The idler fork of a rubber track moves back and forth in its frame as the track is tensioned and when stones pass. This bush guides one side of it in a slot. 120 pieces a year.

- Slot: 26.4 mm high, in a steel side plate 6 mm thick.
- The fork's outer face lies 1 mm inside that plate.
- An M10 bolt passes through the bush and the fork into the idler's axle. Fully tightened, it must not clamp the side plate.
- Travel is 70 mm, slow or in short jolts, with mud and hardly any grease.
- Loads on one bush: 0.8 kN up or down, and 3 kN sideways when the bush has to hold the fork from moving inwards.

Slow sliding on steel with dirt and little grease calls for a bronze that stands pressure and doesn't seize, so I turn the bush from phosphor bronze bar.

Its body is 26 mm in diameter, 0.4 mm less than the slot, and 8 mm long. The bolt presses it against the fork, and the 6 mm plate keeps 1 mm of play on each side, so the fork slides with the bolt fully tight.

Outside the plate a 34 mm flange, 3 mm thick, takes the side load. It overlaps the slot by 3.8 mm above and below, about 111 mm² in all, so 3 kN presses with 27 MPa. The vertical load is harder on the bronze: the round body touches the slot's straight edge only along a line 6 mm long, where 0.8 kN gives a peak of about 510 MPa. The clamped bush can't turn, so a flat wears in there. Once that is 0.1 mm deep it is 3.2 mm wide and carries the load with 41 MPa, which the bronze stands at this slow sliding; the play in the slot grows by as much as the flat is deep. The bore is 11 mm, a normal clearance for the M10 bolt. Both outer rims are chamfered by 0.8 mm.

The model, in FreeCAD:

```python
"""Slide bush."""

import FreeCAD as App
import Part
from FreeCAD import Vector

CLEAR = {3: 3.4, 4: 4.5, 5: 5.5, 6: 6.6, 8: 9, 10: 11, 12: 14, 16: 17, 20: 21}  # clearance holes
LEAD_IN = 0.8
SLIDE_BUSH = (26, 8, 34, 3)  # diameter, length, flange diameter, flange thickness

d, long, flange, thick = SLIDE_BUSH
points = [
    Vector(CLEAR[10] / 2, 0, 0),
    Vector(d / 2 - LEAD_IN, 0, 0),
    Vector(d / 2, 0, LEAD_IN),
    Vector(d / 2, 0, long),
    Vector(flange / 2, 0, long),
    Vector(flange / 2, 0, long + thick - LEAD_IN),
    Vector(flange / 2 - LEAD_IN, 0, long + thick),
    Vector(CLEAR[10] / 2, 0, long + thick),
]
profile = Part.Face(Part.makePolygon(points + points[:1]))
bush = profile.revolve(Vector(0, 0, 0), Vector(0, 0, 1), 360)

result = bush
Part.show(result)
```
